- Covers the battery bay of an indoor forklift against dust and dropped tools. Fitters take it off for every battery change. 200 a year.
- Datum: truck centre x = 0, floor z = 0, y rearward from the drive end to the mast.
- Side walls: outer faces at x = ±400, 8 thick. Their top edges run level at z = 845 as far as y = 200, and fall at 11.7° from there.
- Ledge: steel, 690 wide about the centre, falling at 11.7°. Its top runs from y = 362, z = 844 to y = 425, z = 831, and is free for fixings. Beside it the rear wall ends at z = 770.
- Ahead, a bulkhead ends at y = 150. It rises to z = 899 over a width of 600 about the centre, and only to z = 822 beside that.
- The mast starts at y = 425. From z = 782 to 1860 it is 700 wide as far as y = 466.
- A post stands over each side wall, from z = 915 up and y = 44 to 178, with its inner face at x = ±392. It is screwed to a lower plate on the wall's outer face, x = ±400, which ends at y = 180 and z = 1085.
- Load: a resting hand, 100 N, anywhere.

This cover needs closed sides, a flat seat on the ledge and quick removal. A fold in 2 mm DC01 sheet does all three without a weld.

The top is 798 wide and 268 long, which keeps it 1 mm inside the walls' outer faces and clear of bulkhead and mast. Both sides fold down 34 mm with an outer radius of 10. Their lower edges then stand about 0.3 mm above the sloping walls, so a hand near the side presses the skirt onto the wall. Ahead of y = 200, where the walls run level, the gap grows to 12 mm; the posts' lower plates cover it from y = 180 forward.

Without flaps the corners of the bay would stand open, 92 wide and 66 high beside the bulkhead, 47 wide and 64 high beside the ledge, and let in dust and a tool. So flaps fold down from the same sheet: 66 on the front edge from x = ±303 to ±387, and 62 on the rear edge from x = ±352 to ±387. They are folded by 101.7° and 78.3°, so that they hang plumb on the truck and end 3 mm above the bulkhead and the rear wall. Folded square, the rear ones would end 11 mm ahead of the wall.

From above no gap is then wider than 3 mm, so what falls stays out. Upright slits up to 10 mm wide remain beside the flaps; blown dust can drift in there, as under any lid without a seal.

The front edge is free. With 100 N there, a strip 400 wide reaching 215 from the ledge sees about 80 MPa. It will give by some millimetres, which a cover may; near a side, the front flap lands on the bulkhead after 3.

Two 6.6 holes at x = ±250 take M6 screws into the ledge, so one key frees the lid. It is wider than the gap between the posts, so it must be tipped up at the rear and drawn out behind them. The rear flaps then swing out to y = 442, which is why they start at x = ±352, 2 mm outside the mast.

The model, in CadQuery:

```python
"""Battery lid.

The origin is the middle of the top's front edge; x runs across, y down the slope to the rear, z square out of the top.
On the truck the origin stands at y = 152, z = 890, and the lid falls to the rear at 11.7 degrees.
"""

import math
import cadquery as cq

CLEAR = {3: 3.4, 4: 4.5, 5: 5.5, 6: 6.6, 8: 9, 10: 11, 12: 13.5, 16: 17.5}  # clearance holes
HALF = 400
LID_LENGTH = 276
LID_T = 2
LID_SKIRT = 34
LID_SCREWS = [(x, 245) for x in (-250, 250)]
LID_SLOPE = 11.7
FRONT_FLAP, REAR_FLAP, FLAP_R = (303, 387, 66), (352, 387, 62), 4  # they close the bay's corners: x from, x to, drop; outer radius of the fold


def block(width, height, radius):
    """A block as long as the top, standing on the skirt's lower edge, with its upper long edges rounded."""
    return (
        cq.Workplane("XY", origin=(0, 0, -LID_SKIRT))
        .box(width, LID_LENGTH - 8, height, centered=(True, False, False))
        .edges("|Y and >Z")
        .fillet(radius)
    )


def flap(edge, way, x0, x1, drop):
    """A flap that hangs plumb on the truck; way is -1 on the front edge and 1 on the rear one."""
    slope = math.radians(LID_SLOPE)
    sin, cos = math.sin(slope), math.cos(slope)
    corner = edge + way * FLAP_R * math.tan((math.pi / 2 - way * slope) / 2)  # the fold starts at the edge, and needs no relief
    tip = (corner + drop * sin, -drop * cos)
    inner_r = FLAP_R - LID_T
    return (
        cq.Workplane("YZ", origin=(x0, 0, 0))
        .moveTo(edge - way, 0)
        .lineTo(edge, 0)
        .tangentArcPoint((edge + way * FLAP_R * cos, -FLAP_R + way * FLAP_R * sin), relative=False)
        .lineTo(*tip)
        .lineTo(tip[0] - way * LID_T * cos, tip[1] - way * LID_T * sin)
        .lineTo(edge + way * inner_r * cos, -FLAP_R + way * inner_r * sin)
        .tangentArcPoint((edge, -LID_T), relative=False)
        .lineTo(edge - way, -LID_T)
        .close()
        .extrude(x1 - x0)
    )


lid = block(2 * (HALF - 1), LID_SKIRT, 10).cut(block(2 * (HALF - 1 - LID_T), LID_SKIRT - LID_T, 10 - LID_T))

for edge, way, (x0, x1, drop) in ((0, -1, FRONT_FLAP), (LID_LENGTH - 8, 1, REAR_FLAP)):
    right = flap(edge, way, x0, x1, drop)
    lid = lid.union(right).union(right.mirror("YZ"))

result = lid.faces(">Z").workplane(origin=(0, 0, 0)).pushPoints(LID_SCREWS).hole(CLEAR[6])
```
